The end of a spectacle temple hooks behind the wearer's left ear, the right one as seen from the front, and keeps 90 g welding glasses from sliding forward. It touches skin and sweat all day.

Datum: the point where the temple's bar enters the part.

- The polycarbonate bar, 2.6 x 7 mm, goes in for 1.5 mm. A tang of 2 x 4.6 mm continues to 23 mm from the datum.
- The tang curves towards the head on a 42 mm radius and has sunk by 3.6 mm at its end. A 2 mm hole crosses it sideways, 11 mm from the datum.
- The part must not turn or slip on the tang. Somebody may pull the temple by it with 30 N.
- It should carry on the tang's curve and droop behind the ear, and be soft at its end.
- It takes a neck cord of about 1 mm.
- 100,000 a year.

Skin contact and grip ask for a soft TPE, and the curved tang rules out pushing on a stiff sleeve. The tip is therefore moulded over the tang, and the TPE flows through the cross hole as a key.

The section starts at 4.1 x 8.6 mm. That leaves about 1 mm of cover on the tang's flat faces and 0.75 mm on the bar's. The height grows to 9.8 mm towards the end, which spreads the contact behind the ear.

The centre line follows the 42 mm radius through 34 degrees, then runs 13 mm straight, sinking 10 mm in all. The last 15 mm have no core, so they stay soft. The end is rounded to a 7 mm radius, and a 1.6 mm hole near it takes the cord.

If the key alone took 30 N, its two shear faces of 3.1 mm² would see 4.8 MPa. That is a lot for a soft TPE, so the bond to the tang has to share it, and samples must be pulled.

CAD program (FreeCAD, mm):

```python
"""Right ear tip."""

import FreeCAD as App
import Part
from FreeCAD import Vector
from math import cos, degrees, pi, radians, sin

ARM_T = 2.6
ARM_H = 7
ARM_R = 0.7
BEND_R, BEND_ANGLE = 60, 12
TANG_T, TANG_H, TANG_PART, KEY_D = 2, 4.6, 0.6, 2
TIP_R, TIP_ANGLE, TIP_STRAIGHT = 42, 34, 13
TIP_DROP = 10
TIP_T, TIP_H, TIP_FLARE, TIP_EDGE, CORD_D, CORD_AT = 4.1, 8.6, 1.2, 1.4, 1.6, 0.87
TIP_END_R, TIP_END_LEAN = 7, -12
TIP_TURN = 20  # its own y axis against the arm's

TIP_LENGTH = TIP_R * radians(TIP_ANGLE) + TIP_STRAIGHT
ARM_HEADING = 90 + BEND_ANGLE  # where the ear tip's line sets off, in the arm's axes
TIP_HEADING = ARM_HEADING - TIP_TURN  # and in its own

ORIGIN = Vector(0, 0, 0)
X_AXIS = Vector(1, 0, 0)
Z_AXIS = Vector(0, 0, 1)


def direction(heading, t):
    """The heading, in radians, at the share t of the ear tip's length."""
    return radians(heading) + min(t * TIP_LENGTH / TIP_R, radians(TIP_ANGLE))


def on_tip(heading, t):
    """The point at the share t of the ear tip's length, drooping behind the ear."""
    start, end = radians(heading), direction(heading, t)
    straight = t * TIP_LENGTH - TIP_R * (end - start)
    return Vector(
        TIP_R * (sin(end) - sin(start)) + straight * cos(end),
        TIP_R * (cos(start) - cos(end)) + straight * sin(end),
        -TIP_DROP * t * t,
    )


def rounded_rect(width, high, radius):
    """An upright rectangle with round corners, across y and centred on the origin."""
    x, y = width / 2 - radius, high / 2 - radius
    corners = [(x, y, 0), (-x, y, 90), (-x, -y, 180), (x, -y, 270)]
    arcs = [Part.makeCircle(radius, Vector(cx, cy, 0), Z_AXIS, a, a + 90) for cx, cy, a in corners]
    edges = []
    for arc, following in zip(arcs, arcs[1:] + arcs[:1]):
        edges += [arc, Part.makeLine(arc.Vertexes[-1].Point, following.Vertexes[0].Point)]
    return Part.Wire(edges).rotated(ORIGIN, X_AXIS, 90)


def tip_loft(heading, part, thick, high, flare, radius):
    sections = []
    for t in (part * i / 6 for i in range(7)):
        width = thick / sin(direction(heading, t))
        outline = rounded_rect(width, high + flare * t, radius)
        sections.append(outline.translated(on_tip(heading, t)))
    return Part.makeLoft(sections, True, False, False, 8)


def cross_pin(point, diameter):
    """A pin along x, centred on the point."""
    return Part.makeCylinder(diameter / 2, 10, point - Vector(5, 0, 0), X_AXIS)


def make_arm_end():
    """The end of the bar and its tang, in the ear tip's axes."""
    heading = radians(TIP_HEADING)
    across = Vector(cos(heading + pi / 2), sin(heading + pi / 2), 0)
    section = Part.Face(rounded_rect(ARM_T, ARM_H, ARM_R)).rotated(ORIGIN, Z_AXIS, TIP_HEADING + 90)
    bend = section.revolve(across * BEND_R, Vector(0, 0, -1), BEND_ANGLE)
    end = section.revolve(across * TIP_R, Z_AXIS, degrees(0.04 * TIP_LENGTH / TIP_R))
    # tang, with the hole that keys the ear tip
    tang = (
        tip_loft(ARM_HEADING, TANG_PART, TANG_T, TANG_H, 0, 0.5)
        .cut(cross_pin(on_tip(ARM_HEADING, TANG_PART / 2), KEY_D))
        .rotated(ORIGIN, Z_AXIS, -TIP_TURN)
    )
    return bend.fuse(end).removeSplitter().fuse(tang)


def tip_body():
    body = tip_loft(TIP_HEADING, 1, TIP_T, TIP_H, TIP_FLARE, TIP_EDGE)
    tip_end = on_tip(TIP_HEADING, 1)
    # round end, leaning 12 degrees towards the droop, which is steeper here
    half_w, half_h = TIP_END_R * 0.6, 2 * TIP_END_R
    round_end = Part.makeBox(80, 2 * half_w, 2 * half_h, Vector(-40, -half_w, -half_h)).cut(
        Part.makeCylinder(TIP_END_R, 80, Vector(-40, -TIP_END_R, 0), X_AXIS)
    )
    round_end.Placement = App.Placement(
        Vector(0, tip_end.y - 0.4, tip_end.z), App.Rotation(X_AXIS, TIP_END_LEAN)
    )
    body = body.cut(round_end)
    end_face = max(body.Faces, key=lambda face: face.CenterOfMass.y)
    body = body.makeFillet(0.6, end_face.Edges)
    return body.cut(cross_pin(on_tip(TIP_HEADING, CORD_AT), CORD_D))


result = tip_body().cut(make_arm_end())
Part.show(result)
```
